- Ties the end of a hub's brake arm to a bicycle's left chain stay, so that the arm can't swing when the rider brakes.
- Datum: the stay's axis. The stay is a painted 19.05 mm round tube, fixed at both ends, so nothing can be slid over it.
- Arm: its flat outer face lies 3.8 mm inboard of the datum. Its 6.6 mm hole is 22 mm below.
- An M6 bolt goes through that hole. It carries a spacer, 12 mm across and 6 mm long, centred on the datum's plane.
- The owner's mechanic undoes it whenever the rear wheel comes out.
- Load: about 1.8 kN downward at the bolt, when the rear tyre skids.
- Spray from the wheel.
- Volume: 50,000 a year.

The stay's ends are closed off, so the clip has to open, go round and close again. A thin strip does that: 0.76 mm S355, 16 mm wide, wrapped into a loop with two parallel ears.

The loop is formed to 18.85 mm, 0.2 mm under the stay, so it sits tight. The ears stand 6.08 mm apart, and the bolt nips them on the 6 mm spacer. The inner ear's outer face then lies 3.8 mm from the datum, flat against the arm.

The braking load pulls the strip away from the stay. In plain tension it is weakest across the 6.6 mm bolt holes, where each ear keeps 9.4 x 0.76 = 7.1 mm2. Shared equally, 1.8 kN gives 126 MPa. If the ear beside the arm took it all, it would see 252 MPa, still below yield.

The bends where the ears leave the loop give sooner. The strip turns 65 degrees there, so 0.9 kN along an ear brings 0.9 x tan 65 = 1.9 kN that spreads the ears. About 6 mm from the spacer's edge, that makes some 11.6 N m, while the strip bends for good at 355 x 16 x 0.76 x 0.76 / 4 = 820 N mm, or 0.8 N m. So the first skid draws the loop into a drop shape, until the strip runs straight from stay to bolt. The arm's end sinks about 1 mm, which turns the arm by less than 1 degree. The strip then holds in tension, but the loop no longer sits tight, and the arm keeps that 1 mm of play. To cure this, the strip must be wrapped to that drop shape from the start, with its holes still 22 mm below the datum. The program still draws the round loop.

The strip is stamped with its holes and rounded corners, wrapped round a mandrel and zinc plated.

CAD program (FreeCAD, mm):

```python
"""Arm clip."""

from math import asin, cos, degrees, radians, sin

import FreeCAD as App
import Part
from FreeCAD import Vector

STAY_WALL = 1.2
CHAIN_STAY_D = 19.05
REAR_HALF = 55
ARM_HOLE = (88, -22)
BAND_T = 0.76
BAND_W = 16


def polar(r, angle):
    return Vector(r * cos(radians(angle)), r * sin(radians(angle)), 0)


def band_section(d, t, gap, reach):
    """The section of a clamp band round a tube, with two ears toward -x."""
    r, bend, ear = (d + t) / 2, 1.5 * t, gap + t / 2
    opening = degrees(asin((ear + bend) / (r + bend)))
    root = -(r + bend) * cos(radians(opening))
    outer, inner = r + t / 2, r - t / 2
    high, low = ear + t / 2, ear - t / 2

    # Centres of the bends, and the angle to the middle of each bend
    upper = Vector(root, ear + bend, 0)
    lower = Vector(root, -ear - bend, 0)
    middle = (90 + opening) / 2
    tight, wide = bend - t / 2, bend + t / 2

    points = [
        Vector(-reach, high, 0),
        Vector(root, high, 0),
        polar(outer, 180 - opening),
        polar(outer, opening - 180),
        Vector(root, -high, 0),
        Vector(-reach, -high, 0),
        Vector(-reach, -low, 0),
        Vector(root, -low, 0),
        polar(inner, opening - 180),
        polar(inner, 180 - opening),
        Vector(root, low, 0),
        Vector(-reach, low, 0),
    ]
    # Points on the way, for the sides that are arcs
    through = {
        1: upper + polar(tight, -middle),
        2: Vector(outer, 0, 0),
        3: lower + polar(tight, middle),
        7: lower + polar(wide, middle),
        8: Vector(inner, 0, 0),
        9: upper + polar(wide, -middle),
    }
    edges = []
    for i, start in enumerate(points):
        end = points[(i + 1) % len(points)]
        if i in through:
            edges.append(Part.Arc(start, through[i], end).toShape())
        else:
            edges.append(Part.LineSegment(start, end).toShape())
    return Part.Face(Part.Wire(edges)).translated(Vector(0, 0, -BAND_W / 2))


CHAIN_STAY_Y = REAR_HALF - STAY_WALL
REAR_NUT_Z = REAR_HALF - 5
CLIP_GAP = CHAIN_STAY_Y - REAR_NUT_Z - BAND_T

# A bent strip with rounded ends
clip = band_section(CHAIN_STAY_D - 0.2, BAND_T, CLIP_GAP, 9 - ARM_HOLE[1]).extrude(
    Vector(0, 0, BAND_W)
)
corners = [
    e
    for e in clip.Edges
    if isinstance(e.Curve, Part.Line) and abs(e.tangentAt(e.FirstParameter).y) > 0.99
]
clip = clip.makeFillet(3, corners)

# A cross hole through both ears
hole = Part.makeCylinder(6.6 / 2, 52, Vector(ARM_HOLE[1], -26, 0), Vector(0, 1, 0))

result = clip.cut(hole)
Part.show(result)
```
